- Closes one broad side of the flat case of a hand-operated ultra-high-vacuum gate valve. Two identical pieces face each other, 19.3 mm apart within 0.08 mm.
- Each has a 63.5 mm port, whose axis is the datum. The port flange has a centring boss 81 mm across and 1 mm high; its back must stand 0.4 mm off the case.
- Between the two lies a stainless U-shaped bar: 3 mm thick, 21.3 mm high, 89.4 mm wide outside, outer corners 6 mm, closed end 42.9 mm from the axis.
- The open end enters a socket 89.5 x 25.3 mm, with its floor at 118 mm.
- One piece seats the gate's O-ring, on a 67.8 mm circle. On the other, four wheels press with 325 N each, 37.3 mm either side of the centre line.
- 1 bar outside, 1e-10 mbar inside; bakeout at 200 °C.
- 1,000 a year.

The wall is also the gate's seat, so it must be flat, gas-tight metal. I laser cut it from 3 mm 304 sheet, mill it and lap the inner face, which leaves 2.95 mm. It is vacuum brazed to its neighbours.

- **Rebate:** a 1 mm step round the inner face takes the bar's edge. The raised face is 83.35 mm wide, so it also sets the bar's legs to width. Holding the step within 0.03 mm controls the height of the room.
- **Strength:** the rebated edge is 1.95 mm thick. One bar bends it to 0.5 x 0.1 x 83.4²/1.95² = 91 MPa, which 304 bears. The wheels run only 4.4 mm from the bar; what their load adds is to be tested.
- **Port:** a recess 81.1 mm across and 0.6 mm deep centres the flange's 1 mm boss and leaves the 0.4 mm gap.
- **Seat:** the bore's inner edge has only a 0.3 mm chamfer, so the flat starts at 64.1 mm, well inside the ring's circle.

The model, in FreeCAD:

```python
"""Case wall."""

import FreeCAD as App
import Part
from FreeCAD import Vector

EDGE, BREAK = 0.5, 0.3  # added to the track's corner radius; chamfer of the bore
PLAY = 0.05
BRAZE_GAP = 0.1
BORE = 63.5
PILOT_D = 81
PILOT_DEPTH = 0.6
SHEET, LAP, BEND_R, WALL_R = 3, 0.05, 3, 1
CASE_W = 89.4
CASE_END = 42.9
REBATE = 1  # round each wall: it sets the bar's legs to the track's width
WALL = SHEET - LAP  # lapped inside: the lower wall is the gate's seat
JOINT_X = 122.2
PLATE_T = 12.7
SOCKET_DEPTH = 8.5
CASE_TOP = JOINT_X - PLATE_T + SOCKET_DEPTH
WALL_OUTLINE = [(CASE_TOP, -CASE_W / 2, 0), (CASE_TOP, CASE_W / 2, 0), (-CASE_END, CASE_W / 2, BEND_R + SHEET), (-CASE_END, -CASE_W / 2, BEND_R + SHEET)]
TRACK_Y, TRACK_END = CASE_W / 2 - SHEET - PLAY / 2, CASE_END - SHEET - PLAY / 2
TRACK = [(CASE_TOP, -TRACK_Y, 0), (CASE_TOP, TRACK_Y, 0), (-TRACK_END, TRACK_Y, BEND_R + EDGE), (-TRACK_END, -TRACK_Y, BEND_R + EDGE)]


def slab(corners, low, high):
    points = [Vector(x, y, low) for x, y, size in corners]
    piece = Part.Face(Part.makePolygon(points + points[:1])).extrude(Vector(0, 0, high - low))
    for x, y, size in corners:
        if size > 0:
            middle = Vector(x, y, (low + high) / 2)
            corner = [e for e in piece.Edges if e.CenterOfMass.distanceToPoint(middle) < 1e-3]
            piece = piece.makeFillet(size, corner)
    return piece


wall = slab(WALL_OUTLINE, REBATE, WALL)
rim = [e for e in wall.Edges if e.CenterOfMass.z > WALL - 1e-3 and e.CenterOfMass.x < CASE_TOP - 1e-3]
wall = wall.makeFillet(WALL_R, rim)
wall = wall.fuse(slab(TRACK, 0, REBATE)).removeSplitter()

bore = Part.makeCylinder(BORE / 2, WALL + 2, Vector(0, 0, -1))
pilot = Part.makeCylinder((PILOT_D + BRAZE_GAP) / 2, PILOT_DEPTH + 1, Vector(0, 0, WALL - PILOT_DEPTH))
wall = wall.cut(bore).cut(pilot)
wall = wall.makeChamfer(BREAK, [e for e in wall.Edges if e.CenterOfMass.Length < 1e-3])

result = wall
Part.show(result)
```
